Under each motor of a quadcopter, a part on the arm's underside takes the ends of four M3 screws. It must keep their threads captive, so that no loose nut is lost when a student removes a motor.

- The screws stand on a 42 mm circle round the motor's axis: two in line with the arm, two at right angles to it.
- In line: two self-clinching M3 nuts, with a shank 4.2 mm across and 0.9 mm long, pressed in from below.
- At the sides: two self-clinching steel standoffs with a 5.4 mm barrel, which rise past the arm to a plate above it.
- The part bears on the arm through 8 mm rings at the in-line screws.
- Each screw pulls with 0.85 kN; the rotor lifts with 10 N.
- The floor is about 13 mm below.
- Eight a year, light and cheap.

Clinch fasteners need a flat sheet that is softer than they are and thicker than their shank. Aluminium 5052-H32, 1.5 mm thick, suits both the nuts and the standoffs.

The outline is a 45 mm square turned so that its corners point along and across the arm. All four holes then lie on its diagonals, with 7.7 mm from each centre to the nearest edges. Set parallel to the arm, the same square would have its edges 1.5 mm from the centres, and the holes would break out. The corners are rounded to 1 mm.

The two in-line holes are 4.25 mm, +0.08 / 0, the usual hole for an M3 clinch nut. At 4.2 mm, 0.05 mm less, the nut's shank would have no room to enter. The two side holes are 5.4 mm, the usual hole for these standoffs, whose barrel is made just under that size. The nuts sit on the underside, so the screws pull them into the plate.

The plate is laser-cut and tumbled. Its holes are reamed afterwards in a jig and left sharp, because a clinch fastener grips by the metal that it presses from the hole's edge into the groove of its shank, and tumbling would round that edge.

The part in CadQuery (millimetres):

```python
"""Lower motor plate."""

import cadquery as cq

PLATE_SIDE = 45
PLATE_CORNER = 1
MOUNT_T = 1.5
MOUNT_HOLE_R = 21
PLATE_SPACER_D = 5.4  # self-clinching standoff with the wide barrel
CLINCH_HOLE = 4.25  # +0.08 / 0, lets the 4.2 shank of an M3 clinch nut enter


def four_holes(along_x, along_y):
    return [(along_x, 0), (0, along_y), (-along_x, 0), (0, -along_y)]


MOUNT_HOLES = four_holes(MOUNT_HOLE_R, MOUNT_HOLE_R)
IN_LINE_HOLES, SIDE_HOLES = MOUNT_HOLES[0::2], MOUNT_HOLES[1::2]
thickness = MOUNT_T
holes = {CLINCH_HOLE: IN_LINE_HOLES, PLATE_SPACER_D: SIDE_HOLES}

plate = (
    cq.Workplane("XY")
    .box(PLATE_SIDE, PLATE_SIDE, thickness, centered=(True, True, False))
    .edges("|Z")
    .fillet(PLATE_CORNER)
    .rotate((0, 0, 0), (0, 0, 1), 45)
)
for diameter, centres in holes.items():
    plate = (
        plate.faces(">Z")
        .workplane(origin=(0, 0, 0))
        .pushPoints(centres)
        .hole(diameter)
    )

result = plate
```
